- Stands behind the butt joint of two curved rails, lines them up, and passes their tension of up to 750 N from one to the other.
- Datum: the joint line, mid-height, and the shell's axis.
- Rails: 1.5 mm thick, inner face at radius 365.25. Each has a 5.1 mm hole at mid-height, 12 mm from the joint, for a 5 x 16 mm dowel.
- Support block behind it: face at radius 341.45.
- Four M4 screws clamp rails and riser to the block, 12 mm above and below mid-height, on radial lines 1.88 degrees to each side.
- Sprocket teeth reach 1 mm behind the rails, from 25.5 mm above and below mid-height.
- Two discs on the carriage roll on the rails' outer faces, 32.5 to 35.5 mm above and below mid-height, pressed on by 156 N in all. Behind the rails there, a riveted tongue of each rail reaches behind the other.
- The rails' ends must not be pressed in as the carriage crosses.
- 300 a year.

Tooth pitch across the joint depends on two holes in one solid piece, so the riser carries both dowels and the screws only clamp through 4.5 mm holes.

The dowel bores are 4.98 mm for a press fit and 14 mm deep. That leaves 2 mm standing out for the 1.5 mm rail. At 750 N the mean pressure in a bore is 750 / (5 x 14) = 11 MPa. The rail pulls 1.4 mm outside the 13 mm of full bore, so the pressure peaks at the mouth: 750 / (5 x 13) x (4 + 6 x 1.4 / 13) = 54 MPa, still low for 6061-T6, which yields at about 275 MPa.

The bores are parallel, so they are milled in one clamping. The rails' holes are radial and lean by 1.9 degrees, which costs 0.05 mm over the strip's thickness; the 5.1 mm holes have room for it.

The body is 38 mm wide and 48 mm high. It backs both rail ends to within 1.5 mm of the sprocket teeth. The carriage's discs press 8.5 mm beyond its edge; there the rails' tongues, not the riser, keep one end from being pressed in past the other. Three facets on each seating face keep the screws square.

The part in CadQuery (millimetres):

```python
"""Joint riser. Its two dowels locate the rails, and carry the rails' tension from one to the other."""

import math
import cadquery as cq

CLEARANCE = {2: 2.4, 2.5: 2.9, 3: 3.4, 4: 4.5, 5: 5.5}
PRESS = 0.02
LEAD_IN = 0.4  # chamfer of seats and shaft ends
SHELL_R = 330
RAIL_R = 366  # to the middle of the strip
POST_L = 23.8
POST_Z = 12
SCREW_PAIR = 12  # the screws stand this far to each side of the joint, along the rail
RAIL_HOLE_D = CLEARANCE[4]  # for the M4 screws, ISO 273 medium
JOINT_DOWEL_D = 5
JOINT_DOWEL_SEAT = 14
BLOCK_T = 12
BLOCK_RELIEF_W = 38
BLOCK_FOOT_R = math.sqrt(SHELL_R**2 - (BLOCK_RELIEF_W / 2) ** 2)
SCREW_SPLAY = math.degrees(SCREW_PAIR / RAIL_R)
RISER_W, RISER_H = 38, 48  # fills the space between the support block and the rails, and backs the rails' ends up to the teeth


def both_sides(half):
    """The points of an outline's right half, and their mirror image."""
    return half + [(-x, y) for x, y in half[::-1]]


def facets(height, width):
    """Half of a face so high over a block's feet: three facets that stand square to the screws."""
    splay = math.radians(SCREW_SPLAY)
    flat = (BLOCK_FOOT_R + height) * math.tan(splay / 2)
    return [(width / 2, (width / 2 - flat) * math.tan(splay) - height), (flat, -height)]


def screw_plane(yaw, height):
    """The plane of a splayed facet so high over the block's feet, with x up and the normal outward."""
    yaw = math.radians(yaw)
    way = cq.Vector(math.sin(yaw), -math.cos(yaw), 0)
    origin = cq.Vector(0, BLOCK_FOOT_R, 0) + way * (BLOCK_FOOT_R + height)
    return cq.Plane(origin=origin, xDir=(0, 0, 1), normal=way)


RISER_FACE = BLOCK_T + POST_L
JOINT_DOWELS = [(x, 0) for x in (-SCREW_PAIR, SCREW_PAIR)]


def riser_body():
    """The origin lies on the joint line at mid-height, BLOCK_FOOT_R = 329.45 out from the shell's axis; -y points outward and z up."""
    half = facets(BLOCK_T, RISER_W)[::-1] + facets(RISER_FACE, RISER_W)
    body = cq.Workplane("XY").polyline(both_sides(half)).close().extrude(RISER_H / 2, both=True)
    for splay in (-SCREW_SPLAY, SCREW_SPLAY):
        body = (
            body.copyWorkplane(cq.Workplane(screw_plane(splay, RISER_FACE)))
            .pushPoints([(-POST_Z, 0), (POST_Z, 0)])
            .hole(RAIL_HOLE_D)
        )
    return body


seat_d = JOINT_DOWEL_D - PRESS

result = (
    riser_body()
    .copyWorkplane(cq.Workplane("XZ", origin=(0, -RISER_FACE, 0)))
    .pushPoints(JOINT_DOWELS)
    .cskHole(seat_d, seat_d + 4 * LEAD_IN, 90, depth=JOINT_DOWEL_SEAT)
)
```
